- Encloses a worm gear and holds its bearings in line.
- Datum: the mounting plate's face (z = 0) and the wheel shaft's axis.
- Plate: x = -62 to 47, y = ±47; round register 79.95 mm, 3 mm high; M8 threads at (-24.5, ±39.5) and (39, ±39.5).
- Wheel: 77.7 mm across, up to z = 26.
- Shaft's main bearing 6004: in a housing under the plate, z = -22 to -10, in line with the register.
- Shaft's end bearing 6903 (30 mm outside), z = 30 to 37. A 21 mm hub enters above it from a 79 mm disc at z = 40.5, which needs a fixed pointer.
- Worm: along y at x = -46, z = 20; 19.3 mm across; 608 bearings (22 mm) with outer faces at y = ±36. It goes in endways.
- M24 x 1.5 end pieces, 8 mm of thread, set the bearings' play and must stay as set.
- A 40 mm column stands on the y = 47 face.
- Worm thrust: 240 N, 800 N at a stall. 300 a year.

Both axes must keep their 46 mm distance, so one block of 6061-T6, centred by the register on the shaft's main bearing, holds the other three seats. It is milled, with the bearing seats bored in line and masked when it is anodised.

From below come an 80 mm cavity, 29 mm deep, a 30 mm bearing seat and a 25 mm opening. The cavity also fits the plate's register, so it needs no extra locating feature. The block is 40 mm thick: it ends 0.5 mm below the disc, and its side is as wide as the column's foot.

A 22 mm bore runs right through on the worm's axis and opens into the cavity. It seats both bearings and lets the 19.3 mm worm pass. The outer wall is 5 mm there. Both ends are threaded M24 x 1.5, and an M4 hole from the top reaches each thread for a locking screw.

Four 8.5 mm holes take long screws into the plate. A small triangle, engraved 0.3 mm deep, is the pointer.

CAD program (FreeCAD, mm):

```python
"""Gear housing."""

import math

import FreeCAD as App
import Part
from FreeCAD import Vector

END_BEARING = (17, 30, 7)
END_Z = 94
BOX_Z, BOX_T, BOX_H, BOX_X, CENTRES = 64, 40, 94, (-62, 47), 46
BOX_SCREWS = [(x, y) for x in (-24.5, 39) for y in (39.5, -39.5)]
LOCK_Y = 43
MARK_DEPTH = 0.3
CAVITY_D = 80
CAVITY_DEPTH = 29
LIP_D = 25
WORM_BEARING = (8, 22, 7)
WORM_SEAT = 29
PLUG_D, PLUG_PITCH, PLUG_THREAD, PLUG_L = 24, 1.5, 8, BOX_H / 2 - WORM_SEAT - WORM_BEARING[2]
UP = Vector(0, 0, 1)
DOWN = Vector(0, 0, -1)


def bore(d, depth, start, direction):
    return Part.makeCylinder(d / 2, depth, start, direction)


def arrow(x, y, size, angle):
    """An engraved triangle."""
    corners = []
    for i in range(3):
        a = math.radians(angle + 120 * i)
        corners.append(Vector(x + size * math.cos(a), y + size * math.sin(a), BOX_T))
    face = Part.Face(Part.makePolygon(corners + corners[:1]))
    prism = face.extrude(Vector(0, 0, -MARK_DEPTH))
    upright = [e for e in prism.Edges if e.BoundBox.ZLength > MARK_DEPTH / 2]
    return prism.makeFillet(0.65, upright)


POINTER, END_SEAT_DEPTH = (-45.5, 0, 3, 0), END_Z + END_BEARING[2] + 0.3 - BOX_Z

part = Part.makeBox(BOX_X[1] - BOX_X[0], BOX_H, BOX_T, Vector(BOX_X[0], -BOX_H / 2, 0))

cutters = [
    bore(CAVITY_D, CAVITY_DEPTH, Vector(0, 0, 0), UP),
    bore(END_BEARING[1], END_SEAT_DEPTH, Vector(0, 0, 0), UP),
    bore(LIP_D, BOX_T, Vector(0, 0, 0), UP),
    bore(WORM_BEARING[1], BOX_H, Vector(-CENTRES, -BOX_H / 2, BOX_T / 2), Vector(0, 1, 0)),
]
for side in (1, -1):
    start = Vector(-CENTRES, side * BOX_H / 2, BOX_T / 2)
    inward = Vector(0, -side, 0)
    cutters.append(bore(PLUG_D - PLUG_PITCH, PLUG_L, start, inward))
    cutters.append(bore(PLUG_D, PLUG_THREAD + 0.5, start, inward))  # M24 x 1.5
for x, y in BOX_SCREWS:
    cutters.append(bore(8.5, BOX_T, Vector(x, y, BOX_T), DOWN))
for y in (LOCK_Y, -LOCK_Y):
    cutters.append(bore(4, BOX_T / 2, Vector(-CENTRES, y, BOX_T), DOWN))
cutters.append(arrow(*POINTER))

for cutter in cutters:
    part = part.cut(cutter)

result = part.removeSplitter()
Part.show(result)
```
